Design the fan that sits on the motor's shaft, between the motor and the vacuum pump it drives. It draws warm air from round the pump and blows it out sideways.

Distances run from the shaft's shoulder, level with the motor's flange face, toward the pump. The shaft is 38 x 80 mm, with a 10 mm key from 5 to 75 mm. A coupling 65 mm across takes the shaft from 45 mm to its end, and holds the fan lengthwise. Air enters the chamber at 89 to 125 mm and leaves through slots in its wall at 26 to 73 mm. The chamber's bore is at least 222 mm over the fan's length, except that the motor's spigot ring narrows it to 214 mm in the first 4 mm.

The shaft turns at 1,460 rpm, day and night, in halls up to 40 °C. We need 400 a year. A foundry is close by, but there is no money for metal moulds.

At 400 a year without metal moulds, I cast the wheel in sand from aluminium A356. The rim runs at π x 0.206 m x 1,460 / 60 = 15.7 m/s, so the stress there is only about 2,680 x 15.7² = 0.7 N/mm².

The hub is 45 mm long and fills the shaft from shoulder to coupling, so the fan needs no screw of its own. Its 38.02 mm bore has a 10 mm keyway for the motor's own key.

The rim is turned to 206 mm. That leaves 4 mm to the spigot ring and 8 mm to the chamber's mouth, through which the fan goes in together with the motor.

Eight flat radial blades reach 70 mm from the shoulder and so cover nearly all of the outlet slots. Their eye of 134 mm leaves 108 cm² for air round the coupling. Each blade thins from 6.4 mm at the 5 mm back plate to 4 mm at its front edge, which lets the pattern draw along the shaft.

CAD program (build123d, mm):

```python
"""Coupling fan. Draws the warm air from round the pump; it sits on the motor's key, between shoulder and coupling hub"""

from typing import NamedTuple
from build123d import *

CAST_R = 3
STOCK = 4
HUB_L = 35
KEY_W = 10
HUB_KEYWAY = 3.3
MOTOR_SHAFT_D, MOTOR_SHAFT_L = 38, 80


class Wheel(NamedTuple):
    """A radial fan; air enters within eye_d."""
    d: float
    eye_d: float
    depth: float
    blades: int
    hub_d: float
    hub_l: float
    bore: float


COUPLING_FAN = Wheel(d=206, eye_d=134, depth=70, blades=8, hub_d=62, hub_l=MOTOR_SHAFT_L - HUB_L, bore=MOTOR_SHAFT_D + 0.02)
FAN_PLATE = (3, 8)
BLADE_T = (6.4, 4)
FAN_FACE_RIM = 3
ALLOY_STOCK = 3
X, Y, Z = Vector(1, 0, 0), Vector(0, 1, 0), Vector(0, 0, 1)
UP = (Align.CENTER, Align.CENTER, Align.MIN)
CUT = Mode.SUBTRACT


def facing(point, way, x_dir=None):
    """The place at a point whose z points along way."""
    return Plane(origin=point, x_dir=x_dir, z_dir=way).location


def block(x0, x1, y0, y1, z0, z1, mode=Mode.ADD):
    with Locations((x0, y0, z0)):
        Box(x1 - x0, y1 - y0, z1 - z0, align=Align.MIN, mode=mode)


def bosses(points, way, d, length, mode=Mode.ADD):
    with Locations(*[facing(p, way) for p in points]):
        Cylinder(d / 2, length, align=UP, mode=mode)


def holes(points, way, d, depth):
    bosses(points, way, d, depth, CUT)


def blend(r=CAST_R):
    """Fillets the corner that the last feature makes with the casting."""
    fillet(edges(Select.NEW), r)


def figure(*corners):
    """A polygon; a third number at a corner is its radius."""
    with BuildSketch() as outline:
        Polygon(*[c[:2] for c in corners], align=None)
        for u, v, r in [c for c in corners if len(c) == 3]:
            fillet(outline.vertices().sort_by_distance((u, v, 0))[0], r)
    return outline.sketch


def along_y(sketch, y0, y1, mode=Mode.ADD):
    """Extrudes a sketch in x and z."""
    extrude(Plane.XZ.offset(-y0) * sketch, y1 - y0, dir=Y, mode=mode)


def along_z(sketch, z0, z1, mode=Mode.ADD):
    extrude(Plane.XY.offset(z0) * sketch, z1 - z0, dir=Z, mode=mode)


def turned_x(*corners, z=0, mode=Mode.ADD):
    """Revolves (x, radius) corners about an axis along x."""
    revolve(Pos(0, 0, z) * figure(*corners), Axis((0, 0, z), X), mode=mode)


def keyed_bore(d, length):
    holes([(0, 0, 0)], X, d, length)
    block(0, length, -KEY_W / 2, KEY_W / 2, 0, d / 2 + HUB_KEYWAY, CUT)


def fan_casting(wheel):
    """Drawn along x from its back plate, with stock on the rim and the hub's faces."""
    rim, hub, (back, front), (root, tip) = wheel.d / 2, wheel.hub_d / 2, FAN_PLATE, BLADE_T
    foot, heel, knee, top = front - 1, hub - 5, wheel.hub_l - 6, wheel.hub_l + ALLOY_STOCK
    with BuildPart() as blade:
        along_y(figure((foot, -root / 2), (wheel.depth, -tip / 2), (wheel.depth, tip / 2), (foot, root / 2)), heel, rim)
        along_z(figure((foot, heel), (knee, heel), (knee, hub + 6), (wheel.depth, wheel.eye_d / 2), (wheel.depth, rim - 5.5), (foot, rim - 4)),
                -root, root, Mode.INTERSECT)
    with BuildPart() as part:
        turned_x((-ALLOY_STOCK, 0), (-ALLOY_STOCK, hub - 1), (back, hub + 1, CAST_R), (back, rim + ALLOY_STOCK), (front, rim + ALLOY_STOCK - 0.2),
                 (front, hub + 1, 4), (top, hub), (top, 0))
        add([Rot((k + 0.5) * 360 / wheel.blades, 0, 0) * blade.part for k in range(wheel.blades)])
        blend(2.5)
    return part.part


wheel = COUPLING_FAN

with BuildPart() as part:
    add(fan_casting(wheel))
    for x, way in ((0, -X), (wheel.hub_l, X)):
        holes([(x, 0, 0)], way, wheel.hub_d + 2 * FAN_FACE_RIM, STOCK)
    bosses([(0, 0, 0)], X, wheel.d, wheel.depth, Mode.INTERSECT)
    keyed_bore(wheel.bore, wheel.hub_l)

result = part.part
```
